- Carries the fixed pivot of a lever inside a vacuum valve.
- Datum: the pivot axis. It stands in a recess of a flat cover, 12.1 x 11.6 mm and 1 mm deep with 4 mm round reliefs at its corners, whose floor lies 24 mm away, centred 5 mm to one side of the pivot.
- On the other side a 15.8 mm rod slides square to the cover, its axis 15.5 mm from the pivot.
- The lever is 5 mm thick. Its flank needs the first 12 mm from the pivot towards the cover kept clear.
- Pivot pin: 4.94 mm, with 11.7 mm between its shoulders.
- Load: 480 N, mainly towards the cover, leaning up to 20° away from the rod.
- High vacuum, 120 °C, no lubricant.
- One per valve, 400 a year.

The lever needs support on both sides, so the post is a fork: 11.5 mm thick to suit the pin, with a 5.5 mm slot running 13 mm past the pivot. The remaining 11 mm down to the foot is solid.

The foot is 12 mm wide and leans 5 mm away from the rod, which leaves room for a weld beside it. The lean also helps with the load: at 20°, 160 N sideways at 24 mm, less 450 N at 5 mm, leaves about 1.6 N m on the foot, where an upright post would have 3.8 N m. The worst is now a load straight towards the cover: 480 N at 5 mm is 2.4 N m, or 9 MPa in bending. At the pivot the post narrows to a 5.5 mm radius and clears the rod by 2.1 mm.

It is 304, like the cover, and milled from flat bar. Slot and 5 mm pin hole are cut after welding, measured from the cover's face and the rod's bore, so weld distortion doesn't shift the pivot.

The model, in FreeCAD:

```python
"""Pivot post. A fork whose foot stands in the cover's recess, set away from the rod to leave room for the foot's weld."""

import FreeCAD as App
import Part
from FreeCAD import Vector

FLANGE_T = 9
PIVOT_X = -15
EYE_R = 5.5
PIN_D = 5
FORK_T = 11.5
FORK_GAP = 5.5
POST_W = 12
POST_LEAN = 5
POST_DEPTH = 13

foot, near, far = FLANGE_T - PIVOT_X, POST_LEAN - POST_W / 2, POST_LEAN + POST_W / 2
bottom = -FORK_T / 2

eye = Part.makeCylinder(EYE_R, FORK_T, Vector(0, 0, bottom))
outline = [(0, -EYE_R), (foot - 3, near), (foot, near), (foot, far), (foot - 3, far), (0, EYE_R), (0, -EYE_R)]
profile = Part.Face(Part.makePolygon([Vector(x, y, bottom) for x, y in outline]))
post = eye.fuse(profile.extrude(Vector(0, 0, FORK_T))).removeSplitter()

gap = Part.makeBox(2 * POST_DEPTH, 2 * foot, FORK_GAP, Vector(-POST_DEPTH, -foot, -FORK_GAP / 2))
pin_hole = Part.makeCylinder(PIN_D / 2, FORK_T + 2, Vector(0, 0, bottom - 1))

result = post.cut(gap).cut(pin_hole).removeSplitter()
Part.show(result)
```
